A hand screw, M6 × 1 right-hand, crosses the middle of this bar at right angles and pulls it to raise a laboratory jack. The bar is also the hinge for four arms. Measured from its middle, each end carries one arm from 30.15 to 31.65 mm and another from 31.8 to 33.3 mm; all have 5.1 mm holes, must turn freely and must not come off. With the jack shut, the bar comes to rest on nuts 10 mm across flats, between 25 and 30 mm from its middle. The bar's centre must then be 10.1 to 13 mm from the nuts' centre: any nearer and the arms touch. Forcing the upper stop puts 1400 N in the screw, shared equally by the arms. Indoor use, greased, 30,000 a year.

The forced stop decides the steel. Half of 1400 N acts 31.7 mm out on average, so the middle sees 22 N m. A 12 mm bar weakened by the M6 hole is then stressed to about 450 MPa, and free-cutting steel would bend. The bar is turned from 42CrMo4 bought quenched and tempered, cross-drilled, tapped and zinc plated.

The 12 mm diameter also sets the shut position: the centres stop 11.0 mm apart on a nut's flat and 11.8 mm on a corner. A 10 mm bar would stop at 10.0 mm on a flat and let the arms touch.

Shoulders at 30 mm leave 0.15 mm beside the inner arms. The journals are 5 mm, and an E-clip in a standard groove 4 mm across and 0.75 mm wide holds the arms on. The ends stop at 36 mm, which leaves 1.8 mm of metal beyond the groove. Chamfered mouths on both sides of the tapped hole lead the screw in.

CAD program (CadQuery, mm):

```python
"""Knob bar. Along z, tapped M6 right-hand along x."""

import cadquery as cq

THREAD = 6
GROOVE_D, GROOVE_W = 4, 0.75
GAP = 0.15  # between faces that turn or slide on each other
SIDES = (-1, 1)  # front and back
BAR_D, BAR_L, SHOULDER_Y, JOURNAL_D = 12, 72, 30, 5
EDGE, MOUTH_D = 0.4, 8  # chamfers of turned edges and of the tapped hole
LINK_T = 1.5
INNER_Y = SHOULDER_Y + GAP  # inner face of the inner links
OUTER_Y = INNER_Y + LINK_T + GAP
CLIP_Y = OUTER_Y + LINK_T + GAP

journal = cq.Workplane("XY").cylinder(BAR_L, JOURNAL_D / 2).edges("%CIRCLE").chamfer(EDGE)
grooves = (
    cq.Workplane("XZ")
    .pushPoints([(JOURNAL_D / 2, side * (CLIP_Y + GROOVE_W / 2)) for side in (-1, 1)])
    .rect(JOURNAL_D - GROOVE_D, GROOVE_W)
    .revolve(360, (0, 0, 0), (0, 1, 0))
)
bar = (
    cq.Workplane("XY")
    .cylinder(2 * SHOULDER_Y, BAR_D / 2)
    .edges("%CIRCLE")
    .chamfer(EDGE)
    .union(journal)
    .cut(grooves)
)
for side in SIDES:
    mouth = cq.Plane(origin=(side * BAR_D / 2, 0, 0), xDir=(0, 1, 0), normal=(side, 0, 0))
    bar = bar.copyWorkplane(cq.Workplane(mouth)).cskHole(THREAD, MOUTH_D, 90)

result = bar
```
